Each track of a 37 kg crawler is built on a plate against the body's side. Datum: on the glass, midway between the axles; y forward, z up. The belt's edge runs 11 mm from the body.

Bolted to the body with M6 at y -206 and 92, z 48 and 102. The drive's round pilot, 36 mm with a flat 16 mm aft of its centre, comes through at (245, 75), with four M6 screws above, below, ahead and behind on a 65 mm circle.

M6 studs 7.5 mm long screw in from outside and mustn't touch the body: spacers at y ±153, z 44 and 102; pivot rods at (±118, 72); a roller axle at (0, 43.5).

The idler's 15 mm axle slides from y -249 to -226 at z 75, and an M4 screw must pull it aft. Peak belt pull is 290 N. It gets wet. 400 a year.

The studs settle the thickness. At 8 mm, a 7.5 mm stud stays clear of the body, its M6 thread holds over about one diameter, and 3 mm remains to the belt. I use 6061-T6 for its threads. The outline is laser-cut, and the small holes are drilled and tapped in a jig so that axles and rods stand in line. Then it is powder-coated, with the threads, the studs' seats, the pilot's opening and the idler's slot masked: a coat of 0.08 mm would take half of the play in both openings.

The pilot's opening has the same flat, with 0.15 mm of play all round, so it carries and clocks the drive while its screws go in. The idler's slot is 15.3 mm wide.

The plate runs on 30 mm behind the rear axle's working position. That leaves 18 mm of metal behind the slot for the M4 screw to pull against. Its 4.5 mm hole runs along the middle of the thickness, with 1.75 mm left on each side. Three rounded windows between the holes take out about 0.2 kg.

CAD program (CadQuery, mm):

```python
"""Inner plate, drawn flat: x is the brief's y (forward), y is its z (up from the glass), and z runs through the thickness."""

import math
import cadquery as cq

SIDES = (-1, 1)
CLEAR = {3: 3.4, 4: 4.5, 5: 5.5, 6: 6.6, 8: 9}  # clearance holes, ISO 273
BELT_PITCH = 10
BELT_TEETH = 142
BELT_BACK = 2
BELT_TOOTH = 2.5
TREAD_T = 4
PULLEY_TEETH, PULLEY_D = 44, 138.2
AXLE_Y = (BELT_TEETH - PULLEY_TEETH) * BELT_PITCH / 4
AXLE_Z = PULLEY_D / 2 + BELT_BACK + TREAD_T
INNER_T = 8
INNER_R = 43
INNER_END = 30
INNER_WINDOWS = [(-12, 84, 174, 44), (178, AXLE_Z, 44, 30), (-170, AXLE_Z, 60, 30)]
SPACERS = [(k * 153, z) for k in SIDES for z in (44, 102)]
MOUNTS = [(y, z) for y in (-206, 92) for z in (48, 102)]
TAKE_UP = (-4, 19)  # forward, the idler gives the belt 38 of slack, of which its guide rib needs 31.4 to pass over the pulleys
AXLE_D = 15
GEARBOX_PCD = 65
FLANGE_PILOT = 36
PILOT_FLAT = 16
ROLLER_D = 70
ROLLER_Z = TREAD_T + BELT_BACK + BELT_TOOTH + ROLLER_D / 2
PIVOT_Y = 118
PIVOT_Z = 72


def polar(r, degrees, centre=(0, 0)):
    return centre[0] + r * math.cos(math.radians(degrees)), centre[1] + r * math.sin(math.radians(degrees))


def square_on(pcd, centre=(0, 0), turn=0):
    """Four holes on a circle, at the corners of a square."""
    return [polar(pcd / 2, turn + 45 + 90 * k, centre) for k in range(4)]


WALL_SCREWS = square_on(GEARBOX_PCD, (AXLE_Y, AXLE_Z), 45)


def pilot_outline(play=0, at=(0, 0)):
    """The gearbox flange's pilot with its flat toward -x, or a hole for it with so much play all round."""
    r, flat = FLANGE_PILOT / 2 + play, PILOT_FLAT + play
    half = math.sqrt(r**2 - flat**2)
    return (
        cq.Workplane("XY", origin=(at[0], at[1], 0))
        .moveTo(-flat, -half)
        .threePointArc((r, 0), (-flat, half))
        .close()
    )


ROD_HOLES = [(k * PIVOT_Y, PIVOT_Z) for k in SIDES]
STUD_HOLES = SPACERS + ROD_HOLES + [(0, ROLLER_Z)]  # spacers, rods and centre axle are screwed into the inner plate, and stand by themselves
IDLER_SLOT, IDLER_TRAVEL = (sum(TAKE_UP) / 2 - AXLE_Y, AXLE_Z), TAKE_UP[1] - TAKE_UP[0]

rear, low, high = -AXLE_Y - INNER_END, AXLE_Z - INNER_R, AXLE_Z + INNER_R
plate = (
    cq.Workplane("XY")
    .moveTo(rear, low)
    .lineTo(AXLE_Y, low)
    .threePointArc((AXLE_Y + INNER_R, AXLE_Z), (AXLE_Y, high))
    .lineTo(rear, high)
    .close()
    .extrude(INNER_T)
    .edges("|Z and <X")
    .fillet(30)
)
for y, z, length, height in INNER_WINDOWS:
    plate = plate.cut(cq.Workplane("XY").center(y, z).slot2D(length, height).extrude(INNER_T))
plate = plate.cut(
    cq.Workplane("XY").center(*IDLER_SLOT).slot2D(IDLER_TRAVEL + AXLE_D + 0.3, AXLE_D + 0.3).extrude(INNER_T)
)
plate = plate.cut(pilot_outline(0.15, (AXLE_Y, AXLE_Z)).extrude(INNER_T))
plate = plate.cut(cq.Workplane("XY").pushPoints(WALL_SCREWS + MOUNTS).circle(CLEAR[6] / 2).extrude(INNER_T))
plate = plate.cut(cq.Workplane("XY").pushPoints(STUD_HOLES).circle(6 / 2).extrude(INNER_T))
plate = plate.cut(
    cq.Workplane("YZ", origin=(rear, AXLE_Z, INNER_T / 2)).circle(CLEAR[4] / 2).extrude(INNER_END)
)  # the inner tension screw

result = plate
```
